When the claw's coil is switched on, this part rises and closes three prongs. When it is off, a light spring and gravity bring it down again.

Datum: the upper face of a brass bush, which is the lower stop. The bush has a 10.2 mm bore and reaches 10 mm down from there, to guide the part. Above it the coil's bore is 14.3 mm. The upper stop is a brass face at 45 mm. The stroke has to be 25 mm. Below, the prong hub's upper face is at -57 mm with the claw open. The hub is 6 mm thick and held by a central M5 x 12 mm screw from underneath.

The pull reaches 40 N just before the upper stop. Expect a cycle every 30 s, all day, without lubrication. 400 a year.

The coil can only pull on magnetic steel, and the part slides all day, so I use free-cutting steel bar with chrome plating for wear. It is turned in one piece: a thick body for the field, and a thinner stem for the guide.

The body is 14 mm in diameter, 0.15 mm a side inside the coil. A stroke of 25 mm below a stop at 45 mm leaves 20 mm for its length. The stem is 10 mm, which runs in the bush with 0.1 mm a side. If the part tilts within that play, the body can still rub lightly on the coil's bore. The step between them is a flat shoulder that lands on the brass.

The stem is 57 mm long and ends square on the hub. An M5 thread 10 mm deep takes the 6 mm of screw that comes through. A 0.5 mm chamfer at the stem's end helps it into the bush.

The model, in CadQuery:

```python
"""Plunger. Its shoulder lies on z = 0."""

import cadquery as cq

CAN_FLOOR = 6
PLUNGER_D, PLUNGER_L, STEM_D, HUB_Z = 14, 20, 10, -50
REST_H = 4
STAR_T = 6
STEM_END = HUB_Z + STAR_T / 2 - CAN_FLOOR - REST_H
PLUNGER_THREAD = 10
PLUNGER_PROFILE = [(0, STEM_END), (STEM_D / 2 - 0.5, STEM_END), (STEM_D / 2, STEM_END + 0.5), (STEM_D / 2, 0), (PLUNGER_D / 2, 0), (PLUNGER_D / 2, PLUNGER_L), (0, PLUNGER_L)]

# A round piece about Z from its half section, (radius, z).
plunger = cq.Workplane("XZ").polyline(PLUNGER_PROFILE).close().revolve(360, (0, 0, 0), (0, 1, 0))

# Threads are drawn at their major diameter.
plunger = plunger.faces("<Z").workplane().hole(5, PLUNGER_THREAD)

result = plunger
```
